This part closes the lower half of a slim aircraft servo and holds its foot to the wing frame. Datum: centre of its underside, z up, y along the case.

- The case above is 10 × 30 with 1 mm corners and meets it at z 16. Its tongue, 8.36 wide, hangs 1.5 deep from y -1.2 to 1.8.
- Motor: 10 across, axis at y -6.5, lowest point z 1.7. Its solder tags end near x 1.5, y -0.7. It sheds about 1 W.
- Control board: 0.8 thick, upright at x -2.1, foot from y 0.3 to 10.1 at z 0.7; the foot needs locating.
- Grommet at the seam in the +y end: neck 4.9 wide, 2.7 high when squeezed, for a 2.4 wall.
- Four M1.6 screws at x ±3.7, y ±13.7, reaching 4.6 below the seam.
- One M2.5 frame screw along x at y 0, z -3.5, taking about 20 N.

It must be light and stand dew. We need 3,000 a year.

The motor is as thick as the case, so no wall can pass round it. I bore 10.05 for the can and let it break through both broad faces. A 3 mm wide window removes the feather edges and leaves 0.2 mm of metal at its sides.

Aluminium 6061-T6 is light, takes M1.6 threads and spreads the motor's heat. Milled from above, the room has 0.8 side walls and a 1.5 floor. Its 2.1 corner radius leaves about 0.7 mm between room and screw threads. A niche behind the motor saves weight.

The board's foot stands in a groove 1 wide and 0.8 deep, with a 45° lead-in because it is found blind. A round relief of the same depth gives the solder tags room.

The threads are 5.5 deep for 4.6 of screw. A lug 1.8 thick in the middle plane carries a 3 × 6.2 slot, long along y to take up frame errors. The case is anodised against dew.

CAD program (CadQuery, mm):

```python
"""Bottom case."""

import cadquery as cq

CASE_W, CASE_L, CASE_R = 10, 30, 1
BOTTOM_H = 16
TUMBLED_EDGE = 0.1
WALL = 0.8
FLOOR = 1.5
ROOM_W = CASE_W - 2 * WALL
MOTOR_Y = -6.5
WINDOW_W = 3
LUG_T = 1.8
LUG_OUT = 6
FOOT_LUG_L, FOOT_LUG_R, FOOT_SLOT_OUT = 9.5, 0.5, 3.5
SLOT_W, SLOT_L = 3, 6.2
CASE_SCREW_D, CASE_SCREW_PITCH = 1.6, 0.35
SCREW_INSET = 1.3
SCREW_SPOTS = [(sx * (CASE_W / 2 - SCREW_INSET), sy * (CASE_L / 2 - SCREW_INSET)) for sx, sy in ((1, 1), (-1, 1), (-1, -1), (1, -1))]
CASE_THREAD_DEPTH, CASE_DRILL_DEPTH = 5.5, 6.5
MOTOR_BORE_D = 10.05
ROOM_END_Y, ROOM_R = 12.6, 2.1
NICHE_W = 4.2  # lightens the end behind the motor
NICHE_Y = -CASE_L / 2 + WALL + NICHE_W / 2
TAG_RELIEF_D, TAG_RELIEF_AT = 5, (1.4, -0.6)
GROOVE_X, GROOVE_W, FLOOR_GROOVE_DEPTH, GROOVE_LEAD_IN = -2.1, 1, 0.8, 0.3
FLOOR_GROOVE_Y = (-0.4, 10.4)
WIRE_D = 1.1
GROMMET_WALL = 0.8
NOTCH_W, NOTCH_H = 3 * WIRE_D + 2 * GROMMET_WALL, WIRE_D + 2 * GROMMET_WALL
END_WALL = CASE_L / 2 - ROOM_END_Y
STANDING = (True, True, False)


def level(z, x=0, y=0):
    return cq.Workplane("XY", origin=(x, y, z))


def motor_room():
    """The motor's bore, its windows in both broad faces, and the niche behind it."""
    bore = level(FLOOR, y=MOTOR_Y).circle(MOTOR_BORE_D / 2).extrude(BOTTOM_H)
    windows = level(FLOOR, y=MOTOR_Y).rect(CASE_W, WINDOW_W).extrude(BOTTOM_H)
    niche = (
        level(FLOOR, y=(MOTOR_Y + NICHE_Y) / 2)
        .slot2D(MOTOR_Y - NICHE_Y + NICHE_W, NICHE_W, 90)
        .extrude(BOTTOM_H)
    )
    return bore.union(windows).union(niche)


def groove(ends, z, wider=0):
    """Outline of a groove for the board, between two centres along y"""
    width = GROOVE_W + 2 * wider
    return level(z, GROOVE_X, sum(ends) / 2).slot2D(ends[1] - ends[0] + width, width, 90)


case = level(0).box(CASE_W, CASE_L, BOTTOM_H, centered=STANDING).edges("|Z").fillet(CASE_R)

# Foot lug
foot_slot = (
    cq.Workplane("YZ", origin=(0, 0, -FOOT_SLOT_OUT))
    .slot2D(SLOT_L, SLOT_W)
    .extrude(LUG_T, both=True)
)
lug = (
    level(-LUG_OUT)
    .box(LUG_T, FOOT_LUG_L, LUG_OUT, centered=STANDING)
    .edges("|X and <Z")
    .fillet(FOOT_LUG_R)
    .cut(foot_slot)
    .faces("|X")
    .edges(
        cq.selectors.BoxSelector(
            (-LUG_T, -SLOT_L / 2 - 0.1, -FOOT_SLOT_OUT - SLOT_W / 2 - 0.1),
            (LUG_T, SLOT_L / 2 + 0.1, -FOOT_SLOT_OUT + SLOT_W / 2 + 0.1),
        )
    )
    .chamfer(TUMBLED_EDGE)
)
case = case.union(lug)

# Room for the motor and the board
board_room = (
    level(FLOOR, y=(MOTOR_Y + ROOM_END_Y) / 2)
    .box(ROOM_W, ROOM_END_Y - MOTOR_Y, BOTTOM_H, centered=STANDING)
    .edges("|Z")
    .fillet(ROOM_R)
)
case = case.cut(motor_room().union(board_room))

# Groove for the board with its lead-in, and a relief under the motor's solder tags
lead_in = (
    groove(FLOOR_GROOVE_Y, FLOOR - GROOVE_LEAD_IN, GROOVE_LEAD_IN)
    .extrude(2 * GROOVE_LEAD_IN)
    .faces("<Z")
    .edges()
    .chamfer(GROOVE_LEAD_IN)
)
tag_relief = level(FLOOR, *TAG_RELIEF_AT).circle(TAG_RELIEF_D / 2).extrude(-FLOOR_GROOVE_DEPTH)
case = (
    case.cut(lead_in)
    .cut(groove(FLOOR_GROOVE_Y, FLOOR).extrude(-FLOOR_GROOVE_DEPTH))
    .cut(tag_relief)
)

# Notch for the grommet
case = case.cut(
    level(BOTTOM_H - NOTCH_H, y=CASE_L / 2).box(
        NOTCH_W, 2 * (END_WALL + ROOM_R), NOTCH_H, centered=STANDING
    )
)

# M1.6 for the case screws
for d, depth in (
    (CASE_SCREW_D, CASE_THREAD_DEPTH),
    (CASE_SCREW_D - CASE_SCREW_PITCH, CASE_DRILL_DEPTH),
):
    case = case.cut(level(BOTTOM_H).pushPoints(SCREW_SPOTS).circle(d / 2).extrude(-depth))

result = case
```
